A 436 mm square steel column needs a head that a welding robot can be bolted to and lifted off again without losing its position. The robot's foot is 440 mm square.

Datum is the centre of the mounting face. The foot has holes for M16 screws from above at ±190 mm in x and y. It also has reamed holes for two 12 mm pins, at (-190, -156) and (190, 156) mm. It touches only where both x and y lie beyond 128 mm from the centre lines. Within 120 mm of either centre line its underside stands at least 7 mm clear.

The joint takes a 2.9 kN·m overturning moment and 2 kN·m about the vertical. The four contact corners must be level with each other after the head is joined to the column. Make 400 a year.

Welding the head to the column pulls it out of flat, so the seat is machined afterwards. I start from 20 mm S235, cut by plasma to 440 mm square, and face it to 18 mm once it is welded on.

The foot doesn't touch the middle, so a 240 mm square stays at full thickness, 2 mm proud. Four 8 mm holes in it hold the work down while the rest is faced.

Four M16 threads go right through the 18 mm. With the moment along a diagonal, one screw takes 2.9 kN·m/0.537 m = 5.4 kN, which is light for M16. The pin holes are 12 mm deep and 0.03 mm under size, so the pins stay in this plate when the robot is lifted off. They are drilled after facing, together with the threads.

The part in CadQuery (millimetres):

```python
"""Top plate."""

import cadquery as cq

EDGE_BREAK = 0.4
DOWEL_PRESS = 0.03  # a dowel's hole in the piece that keeps it

FOOT, TOP_T, TOP_STOCK = 440, 18, 20  # the top plate is faced after welding
TOP_CORNER = 22
TOP_MIDDLE, TOP_HOLES = 240, 160  # its middle, under the hollow base, stays as rolled and is held for the facing
FOOT_BOLTS = 380
FOOT_DOWELS, FOOT_DOWEL_D, FOOT_DOWEL_DEPTH = [(-190, -156), (190, 156)], 12, 12  # a round pin, and a diamond pin that takes up the error of their pitch

middle = cq.Workplane("XY").rect(TOP_MIDDLE, TOP_MIDDLE).extrude(TOP_STOCK - TOP_T)

plate = (
    cq.Workplane("XY")
    .rect(FOOT, FOOT)
    .extrude(-TOP_T)
    .edges("|Z")
    .fillet(TOP_CORNER)
    .faces("|Z")
    .edges()
    .chamfer(EDGE_BREAK)
    .rarray(FOOT_BOLTS, FOOT_BOLTS, 2, 2)
    .hole(16)  # M16
    .pushPoints(FOOT_DOWELS)
    .hole(FOOT_DOWEL_D - DOWEL_PRESS, FOOT_DOWEL_DEPTH)
    .union(middle)
    .copyWorkplane(cq.Workplane("XY", origin=(0, 0, TOP_STOCK - TOP_T)))
    .rarray(TOP_HOLES, TOP_HOLES, 2, 2)
    .hole(8)
)

result = plate
```
